Background: in a robot's wrist drive a gear pinion runs in an aluminium sleeve that slides into a bored housing. The gear's thrust tries to push the sleeve back out; this part keeps it in.

- Sleeve flange: 48 mm outside, 40 mm bearing seat inside, standing 0.15 mm above the pocket's floor.
- Pocket: 48.2 mm round, with two side pockets 12 mm wide, rounded at the end, reaching 34 mm from the axis at +69° and −69°. Each has an M5 thread in its floor, 28 mm from the axis.
- A gear hub of 22 mm turns in the centre. A screw head hangs 6 mm above the floor, 26 mm from the axis at about 0°.
- Thrust: 3 kN at peak.
- Runs in oil.
- Three to each robot, 9,000 a year.

The pocket leaves room for a flat ring with two ears, so that is the part: 4 mm mild steel, laser-cut, tumbled and blackened. Lying on the sleeve it ends 4.15 mm above the floor, 1.85 mm under the hanging screw head.

The ring is 47.2 mm outside and 38 mm inside. It bears on the sleeve's flange over a band about 3.3 mm wide and stays well clear of the turning hub. The ears are 11 mm wide and keep 0.5 mm from the pocket's walls. Each has a 5.5 mm hole, 28 mm from the axis, for an M5 screw.

Each ear takes 1.5 kN, about 4 mm from the edge of the flange: 6,000 N mm on a section of 11 × 4 mm is 205 MPa from the thrust alone, under the steel's 235. Thinner sheet would yield: 3 mm gives 360 MPa. Because the flange stands proud, the screws always press the sleeve before the ears reach the floor. Their own pull bends the ears too, so their torque has to be settled by test.

CAD program (build123d, mm):

```python
"""Sleeve clamp. Holds a sleeve down against the thrust of the hypoid pinion.

z = 0 is the clamp's underside, which lies on the sleeve's flange, 0.15 mm above the pocket's floor.
"""

import math
from typing import NamedTuple
from build123d import *

Z = Vector(0, 0, 1)
WORLD = Location()
PITCHES = {3: 0.5, 4: 0.7, 5: 0.8, 6: 1, 8: 1.25, 10: 1.5, 12: 1.75, 16: 2}
CLEARANCE = {3: 3.4, 4: 4.5, 5: 5.5, 6: 6.6, 8: 9, 10: 11, 12: 13.5}
SINK = {3: 6.5, 4: 8, 5: 9.5, 6: 11, 8: 15, 10: 17, 12: 20}  # counterbores
WASHER = {5: (10, 1), 8: (16, 1.6)}  # captive washers, ISO 10644: outside and thickness


class Bolts(NamedTuple):
    """A set of screws: where they cross the joint face, the way they go in, their size and length, and the grip under the head or its washer."""
    points: list
    way: Vector
    d: int
    length: float
    grip: float
    washer: bool = False

    def at(self, place):
        return self._replace(points=[point(place, p) for p in self.points], way=heading(place, self.way))

    @property
    def seats(self):
        return [Vector(p) - self.way * self.grip for p in self.points]

    @property
    def places(self):
        return [Plane(p, z_dir=-self.way).location for p in self.seats]

    @property
    def thread(self):
        return math.ceil(self.shank - self.grip + 2 * PITCHES[self.d])

    @property
    def shank(self):
        return self.length - WASHER[self.d][1] if self.washer else self.length

    @property
    def sink(self):
        return WASHER[self.d][0] + 1 if self.washer else SINK[self.d]


def point(place, p):
    return (place * Pos(Vector(p))).position


def heading(place, way):
    return point(place, way) - place.position


def circle(r, angles, z=0):
    """Points on a bolt circle about z: so many, evenly spaced off the axes, or at the angles given."""
    angles = [360 * (k + 0.5) / angles for k in range(angles)] if isinstance(angles, int) else angles
    return [Vector(r, 0, z).rotate(Axis.Z, a) for a in angles]


SLEEVE_FLANGE = 48
SLEEVE_PROUD = 0.15  # the flange stands above the floor, so that the clamp always presses it
SLEEVE_CLAMP_T, SLEEVE_CLAMP_BORE, SLEEVE_CLAMP_GAP = 4, 38, 0.5
EAR_R, EAR_ANGLES, EAR_W = 28, (-69, 69), 12  # the clamp's two screws, and their pockets
SLEEVE_BOLTS = Bolts(circle(EAR_R, EAR_ANGLES), -Z, 5, 16, SLEEVE_PROUD + SLEEVE_CLAMP_T)
WHEEL_ROOM = SLEEVE_FLANGE + 0.2


def outline(plane, corners, r=0):
    """A polygon, its corners rounded by r."""
    corners = [tuple(c)[:2] for c in corners]
    if sum(a[0] * b[1] - a[1] * b[0] for a, b in zip(corners, corners[1:] + corners[:1])) < 0:
        corners.reverse()
    with BuildSketch(plane) as sketch:
        Polygon(*corners, align=None)
        if r:
            fillet(sketch.vertices(), r)
    return sketch.sketch


def disc(plane, r, at=(0, 0)):
    with BuildSketch(plane) as sketch:
        with Locations(at):
            Circle(r)
    return sketch.sketch


def slot(plane, length, width, at=(0, 0), angle=0):
    with BuildSketch(plane) as sketch:
        with Locations(at):
            SlotOverall(length, width, rotation=angle)
    return sketch.sketch


def turned(profile, place=WORLD, mode=Mode.ADD):
    """Revolves a profile of (radius, z) about the z axis of place."""
    revolve(outline(Plane(place * Plane.XZ.location), profile), Axis(place.position, heading(place, Z)), mode=mode)


def holes(points, way, profile):
    """Cuts a hole of this profile, (radius, depth), at each point."""
    with BuildPart() as tool:
        turned([(0, profile[0][1]), *profile, *([(0, profile[-1][1])] if profile[-1][0] else [])])
    with Locations(*[Plane(Vector(p), z_dir=way) for p in points]):
        add(tool.part, mode=Mode.SUBTRACT)


def drilled(points, way, d, depth, back=0):
    holes(points, way, [(d / 2, -back), (d / 2, depth)])


def ear(plane, angle, gap=0):
    """The pocket of one of a sleeve clamp's screws; with a gap, the clamp's own ear."""
    return slot(plane, 2 * (EAR_W - gap), EAR_W - 2 * gap, tuple(circle(EAR_R - EAR_W / 2, [angle])[0])[:2], angle)


with BuildPart() as clamp:
    extrude(disc(Plane.XY, WHEEL_ROOM / 2 - SLEEVE_CLAMP_GAP), SLEEVE_CLAMP_T)
    for angle in EAR_ANGLES:
        extrude(ear(Plane.XY, angle, SLEEVE_CLAMP_GAP), SLEEVE_CLAMP_T)
    drilled([(0, 0, 0)], Z, SLEEVE_CLAMP_BORE, SLEEVE_CLAMP_T)
    drilled(SLEEVE_BOLTS.points, Z, CLEARANCE[SLEEVE_BOLTS.d], SLEEVE_CLAMP_T)

result = clamp.part
```
